The left half of an aircraft's elevator, 100 a year.

Datum: the hinge line, just under the stabiliser's top surface; x runs outboard from the centreline. The opening ends at x 463, and the right half starts beyond the centreline. The stabiliser's top skin stops 0.4 mm ahead of the hinge line, its bottom skin 1 mm ahead. The surfaces must continue the stabiliser's: 18.8 mm thick at the hinge line, closing over 72 mm to the trailing edge.

The hinge is a nylon cloth tape, 0.5 mm thick, bonded under the top skin. It reaches 11 mm aft of the hinge line and must be glued to your part the same way. The elevator swings 25° up and 20° down.

A 2 mm sheet lever enters from below at x 267. Its foot lies 16 to 36 mm aft and ends 17.5 mm above the rod's hole, which hangs 10 mm below the bottom surface. It brings up to 0.8 N·m from air loads at 33 m/s. Keep it light: it sits far behind the balance point.

Lightness and a closed aerofoil point to a hollow piece, and at this volume to sintered PA12. It is 460 mm long, from x 1 to 461, which leaves play at both ends.

The walls are 1 mm, with 1.2 mm across the front. The hollow runs from end to end, so the powder can be blown straight through. The last 14 mm before the trailing edge stay solid; the hollow there would be a wedge less than 4 mm high.

The body starts 12.5 mm behind the hinge line. Ahead of it only the top surface goes on, as a lip 1 mm thick. The tape is glued under this lip, so nothing shows outside, and the space below lets the lower front edge swing forward when the elevator goes down.

At the lever an 8 mm wide boss fills the front of the hollow, and leaves about 20 mm behind it open for the powder. Its slot is 2.2 mm wide, which leaves 0.1 mm of glue on each face and spreads the lever's force into both skins.

The model, in CadQuery:

```python
"""Port elevator. x is the brief's; y counts aft from the wing's leading edge and z up from the stabiliser's mid-plane, so the hinge line lies at y 1619.2, z 8.0."""

import math
import cadquery as cq

FIN_LEAN = 17.5
BOND = 0.1
SKIN = 1
BOOM_X = 612
FIN_SPAN = 388
STAB_LEAD = 1392
STAB_CHORD = 299
ELBOW = 14
TAIL_HINGE = 0.76
ELEVATOR_SERVO = (250, STAB_LEAD + 152)
ARM = 22
BALL_NECK = 4
HORN_T = 2
HORN_OUT = 10
TAPE_W = 24
HINGE_GAP = 0.4

STAB_HALF = BOOM_X - FIN_SPAN * math.sin(math.radians(FIN_LEAN)) - ELBOW
HINGE_Y = STAB_LEAD + TAIL_HINGE * STAB_CHORD
ELEVATOR = (1, STAB_HALF - 20)  # short of the rudders' sweep


def solve(f, low, high):
    """Where the rising function f passes zero."""
    for _ in range(32):
        mid = (low + high) / 2
        low, high = (mid, high) if f(mid) < 0 else (low, mid)
    return mid


def steps(a, b, count):
    return [a + (b - a) * k / count for k in range(count + 1)]


def tail_shape(s):
    """Symmetric, 10% thick."""
    return 0.128 * s * (1 - s * s) * (1 + 0.1 * s * s)


def flat(s, side, wall=0):
    """(y, z) of the upper (side 1) or lower (-1) surface at share s * s of the chord, wall inside it."""
    def outer(v):
        return complex(STAB_CHORD * v * v, STAB_CHORD * tail_shape(v) + SKIN * v * v)

    run = outer(min(s + 1e-4, 1)) - outer(max(s - 1e-4, 0)) if s else 1j
    p = outer(s) - 1j * wall * run / abs(run)
    return STAB_LEAD + p.real, side * p.imag


def share(y, side, wall=0):
    return solve(lambda s: flat(s, side, wall)[0] - y, 0, 1)


def curve(side, wall, front, rear=None):
    """Points along one surface; front and rear count from the hinge line."""
    a = share(HINGE_Y + front, side, wall)
    b = share(HINGE_Y + rear, side, wall) if rear else 1
    return [flat(s, side, wall) for s in steps(a, b, 20)]


def loft(x0, x1, a, b):
    """The body from x0 to x1 between two splines, joined by a line at each end."""
    return (
        cq.Workplane("YZ", origin=(x0, 0, 0))
        .moveTo(*a[0])
        .spline(a[1:], parameters=list(range(len(a))), includeCurrent=True)
        .lineTo(*b[-1])
        .spline(b[-2::-1], parameters=list(range(len(b))), includeCurrent=True)
        .close()
        .extrude(x1 - x0)
    )


def slab(x0, x1, y0, y1, z0, z1):
    return cq.Workplane(origin=(x0, y0, z0)).box(x1 - x0, y1 - y0, z1 - z0, centered=False)


def control_surface(x0, x1, servo):
    """A hollow flap, open from end to end, so that the powder is blown through. The hinge tape is glued under its lip, and the horn into a slot in its boss."""
    horn = (
        servo[0] + ARM - BALL_NECK - HORN_T / 2,
        HINGE_Y,
        flat(share(HINGE_Y, -1), -1)[1] - HORN_OUT,
    )
    chord = STAB_CHORD * (1 - TAIL_HINGE)
    front = TAPE_W / 2 + 0.5

    body = loft(x0, x1, *[curve(side, 0, front) for side in (1, -1)])
    lip = loft(x0, x1, *[curve(1, wall, HINGE_GAP, front) for wall in (0, SKIN)])
    boss = slab(-4, 4, 0, 38, 0, 60).translate(horn)
    hollow = loft(
        x0 - 1, x1 + 1, *[curve(side, SKIN, TAPE_W / 2 + 1.7, chord - 14) for side in (1, -1)]
    ).cut(boss)
    slot = slab(
        -HORN_T / 2 - BOND, HORN_T / 2 + BOND, 16 - BOND, 36 + BOND, 0, 17.5 + BOND
    ).translate(horn)
    return body.union(lip).cut(hollow).cut(slot)


result = control_surface(*ELEVATOR, ELEVATOR_SERVO)
```
